A linear module's open top needs closing between two slots in which the carriage's ribs travel, to keep dry chips off the ball screw. Dimensions in mm, from mid-width and the bed under the module.

- End blocks stand 320 apart, drawn against the frame; this part must never hold them off it.
- M3 screws at y ±11, z 35.5 reach 8 past each end block's face. At the far end they may pull; at the drive end they are held in the block and can only guide.
- Ribs: inner faces at y ±23.5, moving lengthwise.
- Sealing strips: 10 x 1, underside z 36, centred on y ±27; their inner edges are guided here.
- Below: carriage top at z 31, with a tube of radius 14 about z 21.
- Above: loads pass at z 40.
- Gaps to the ribs at most 1.
- Yearly need: 1,500.

The strip guides and stiffening run from end to end, which suits a 6063-T6 extrusion, sawn and faced. The top is 2.5 mm thick at z 39, 1 mm below passing loads. Its edges at y ±23 leave 0.5 mm to the ribs. Each edge has a groove 1.5 mm deep and 1.6 mm high for the 1 mm strip.

Two ribs, 2.5 mm thick, reach down to z 32.5 and stiffen the long span. Two round bosses of 3.2 mm radius give the end screws enough metal and still clear the carriage's tube by 1 mm.

I make it 319.7 mm long, so the end blocks always seat on the frame first. The far end has M3 threads 9 mm deep and is pulled tight. The drive end has plain 3.2 mm holes that slide on the screws' tips, so the 0.3 mm gap stays free.

The model, in build123d:

```python
"""Cover."""

from build123d import *

LENGTH = 320
HEIGHT = 39
END = LENGTH / 2
ROW = 27  # rails, ribs and strips, to each side of the middle
SLOT = 8
EDGE_Z = 34.5
COVER_SCREW = (11, 35.5)
COVER_THREAD = 9
COVER_T, COVER_BOSS, COVER_RIB = 2.5, 3.2, (21, 32.5)
COVER_GAP, COVER_SLIP = 0.3, 3.2  # the cover is screwed to the far block; its other end stands clear and slides on the screws' tips
STRIP_T = 1
STRIP_Z = 36
STRIP_GROOVE_DEPTH, STRIP_PLAY = 1.5, 0.3  # their edges run in grooves of frame and cover
PITCH = {3: 0.5, 4: 0.7, 5: 0.8}
SIDES = (-1, 1)
DOWN = (Align.CENTER, Align.CENTER, Align.MAX)


def pair(place):
    return [(s * place[0], place[1]) for s in SIDES]


def on_end(x, places, way=1):
    """Places (y, z) on a face across the length that looks toward way."""
    return Locations(*[Location((x, y, z), (0, 90 * way, 0)) for y, z in places])


def bored(d, depth, chamfer=0):
    Cylinder(d / 2, depth, align=DOWN, mode=Mode.SUBTRACT)
    if chamfer:
        Cone(d / 2, d / 2 + chamfer, chamfer, align=DOWN, mode=Mode.SUBTRACT)


def drilled(d, depth):
    bored(d, depth)
    with Locations((0, 0, -depth)):
        Cone(0, d / 2, 0.3 * d, align=DOWN, mode=Mode.SUBTRACT)


def tapped(m, depth):
    drilled(m - PITCH[m], depth + 3 * PITCH[m])
    bored(m, depth)


def strip_groove(way):
    """Corners of the groove in a slot's outer (1) or inner (-1) wall, from above, and the wall's lower edge."""
    wall, low, high = ROW + way * SLOT / 2, STRIP_Z - STRIP_PLAY, STRIP_Z + STRIP_T + STRIP_PLAY
    root = wall + way * STRIP_GROOVE_DEPTH
    return [(wall, high), (root, high), (root, low), (wall, low), (wall, EDGE_Z)]


def cover_section():
    under, (rib, foot) = HEIGHT - COVER_T, COVER_RIB
    with BuildSketch() as section:
        Polygon((0, HEIGHT), (0, under), (rib - COVER_T, under), (rib - COVER_T, foot), (rib, foot), (rib, EDGE_Z), *strip_groove(-1)[::-1], (ROW - SLOT / 2, HEIGHT), align=None)
        with Locations(COVER_SCREW):
            Circle(COVER_BOSS)
        mirror(about=Plane.YZ)
        fillet([v for v in section.vertices() if abs(v.X) > 1], 0.5)
    return section.sketch


with BuildPart() as cover:
    extrude(Plane.YZ.offset(END) * cover_section(), LENGTH - COVER_GAP, dir=(-1, 0, 0))
    with on_end(END, pair(COVER_SCREW)):
        tapped(3, COVER_THREAD)
    with on_end(COVER_GAP - END, pair(COVER_SCREW), -1):
        drilled(COVER_SLIP, COVER_THREAD)

result = cover.part
```
